Behind the column of an overhead robot, a motor 180 mm square hangs with its cables, and this cover closes off its lower end from below, from behind and from the side; 40 are needed a year. Taking the column's upright axis (x, positive to the front) and the shoulder's height (z) as datum, the motor's axis is at x = −132 and its lower end at z = 35, and three posts 330 mm long end in M6 threads at (−380, 100), (−350, −30) and (−70, −95). A swinging arm passes 30 mm beyond the posts' ends, the top and the front stay open to the column, and the hall has oil mist and 5 to 40 °C.

The cover carries only itself, and 40 a year suit a simple forming tool, so it is vacuum-formed from ABS sheet, and drawn 4 mm thick.

It is drawn as a full tub 330 mm deep, because a closed tub forms evenly. Then the top and front sides are sawn off, at 165 mm above the shoulder's height and 10 mm in front of the column's axis. What remains is a side panel with a floor and a rear wall. They lean 7° and 4° so that the tub leaves its tool, and the corners are 30 mm round.

The depth costs thickness. The tub's face measures 0.72 m² and its mouth 0.21 m², so the sheet stretches 3.4 times. A 4 mm sheet would end at 1.2 mm on average, too limp for a floor that reaches 330 mm out from the panel. The sheet must be 12 mm thick and be pushed in with a plug, which leaves about 3.5 mm on average; the sleeves are cut to the thickness found at the holes.

The panel rests on the three posts. Skin, sleeve and screw head stand about 8 mm beyond them, which leaves over 20 mm to the passing arm. Its holes are 11 mm for 9 mm sleeves. The outer posts are 366 mm apart, and 20 K moves the plastic by about 0.7 mm there, so the screws don't strain it.

The part in CadQuery (millimetres):

```python
"""Rear shell. x is the brief's; y points down from the shoulder's height, and z runs from the tub's rim toward the passing arm. The posts end at z = 326."""

import math
import cadquery as cq

SKIN = 4
RIM = [(-478, -230), (90, -230), (90, 212), (-440, 110)]
DRAFTS = (4, 4, 7, 4)
HEIGHT = 330
CORNER = 30
REAR_EDGES = (10, 165)
COVER_HOLE = 11
COLUMN_POSTS = ((-380, 100), (-350, -30), (-70, -95))


def brick(x, y, z):
    return cq.Workplane("XY", origin=(x[0], y[0], z[0])).box(x[1] - x[0], y[1] - y[0], z[1] - z[0], centered=False)


def walls_of(inside=0):
    """The planes of a formed shell's walls; their normals point outward."""
    planes = []
    for a, b, draft in zip(RIM, RIM[1:] + RIM[:1], DRAFTS):
        length = math.dist(a, b)
        along = cq.Vector((b[0] - a[0]) / length, (b[1] - a[1]) / length, 0)
        lean = math.radians(draft)
        out = cq.Vector(along.y * math.cos(lean), -along.x * math.cos(lean), math.sin(lean))
        planes.append(cq.Plane(cq.Vector(a[0], a[1], 0) - out * inside, along, out))
    return planes


def tub(inside=0):
    """The solid inside a shell's face, so far in; it runs on below z = 0."""
    past = 2 * CORNER
    solid = brick((-900, 1100), (-700, 700), (-past, HEIGHT - inside))
    for wall in walls_of(inside):
        solid = solid.cut(cq.Workplane(wall).rect(4000, 4000).extrude(2000))
    return solid.edges("not <Z").fillet(CORNER - inside)


def from_below(spots):
    return [(x, -y) for x, y in spots]


x = (-700, REAR_EDGES[0])
y = (-REAR_EDGES[1], 400)

sleeves = (
    cq.Workplane("XY", origin=(0, 0, HEIGHT - SKIN - 0.5))
    .pushPoints(from_below(COLUMN_POSTS))
    .circle(COVER_HOLE / 2)
    .extrude(SKIN + 1)
)

result = tub().cut(tub(SKIN)).intersect(brick(x, y, (0, HEIGHT + 10))).cut(sleeves)
```
